Each leg of a robot's welded floor stand needs a foot. The leg is a steel tube 102 mm across with a 5 mm wall, welded upright on the foot and closed at its top by the stand's deck. An M16 jacking bolt with a lock nut works through the foot 135 mm outward from the tube's axis and lifts the stand off the floor. When the robot is anchored, an M12 floor anchor goes through the same hole.

Robot and stand weigh 275 kg. On an uneven floor two feet may carry it all, one more than the other when the arm is stretched out, and the anchors hold against tipping, so allow 3 kN up or down at the bolt. The floor is concrete, with oil and coolant on it. We need 600 a year.

The foot has to spread the tube's load and reach out to the bolt, so I draw a pear shape round the two: 65 mm radius at the tube, 42 mm at the bolt. The larger end leaves 14 mm outside the tube for the fillet weld.

It is S235 plate, which welds readily to the tube, cut by laser and painted with the finished stand. I make it 20 mm thick so that the M16 thread, tapped straight into the plate, is 1.25 diameters long and needs no welded nut.

Bending is mild. At the tube's edge, 84 mm from the bolt, the plate is about 114 mm wide: 3,000 × 84 / (114 × 20² / 6) = 33 MPa.

The tube would be sealed at both ends by its welds, so a 22 mm hole in the middle of the foot lets it breathe. Tumbling takes the sharp edges off before welding.

The part in FreeCAD (millimetres):

```python
"""Foot plate."""

import math
import FreeCAD as App
import Part
from FreeCAD import Vector

STAND_PLATE = 20
FOOT_R = 65
TOE_R = 42
TOE_OUT = 135


def polar(r, angle):
    return r * math.cos(math.radians(angle)), r * math.sin(math.radians(angle))


TOE_TAP = Part.makeCylinder(16 / 2, STAND_PLATE, Vector(TOE_OUT, 0, 0))


def loop(r0, r1, span):
    """The outline round two circles, at x = 0 and x = span."""
    angle = math.degrees(math.acos((r0 - r1) / span))
    a, b = Vector(*polar(r0, angle), 0), Vector(span, 0, 0) + Vector(*polar(r1, angle), 0)
    c, d = Vector(a.x, -a.y, 0), Vector(b.x, -b.y, 0)
    return Part.Face(Part.Wire([
        Part.Arc(a, Vector(-r0, 0, 0), c).toShape(),
        Part.LineSegment(c, d).toShape(),
        Part.Arc(d, Vector(span + r1, 0, 0), b).toShape(),
        Part.LineSegment(b, a).toShape(),
    ]))


FOOT_VENT = Part.makeCylinder(22 / 2, STAND_PLATE)  # lets the welded post breathe

foot = loop(FOOT_R, TOE_R, TOE_OUT).extrude(Vector(0, 0, STAND_PLATE))
foot = foot.cut(TOE_TAP).cut(FOOT_VENT)

result = foot
Part.show(result)
```
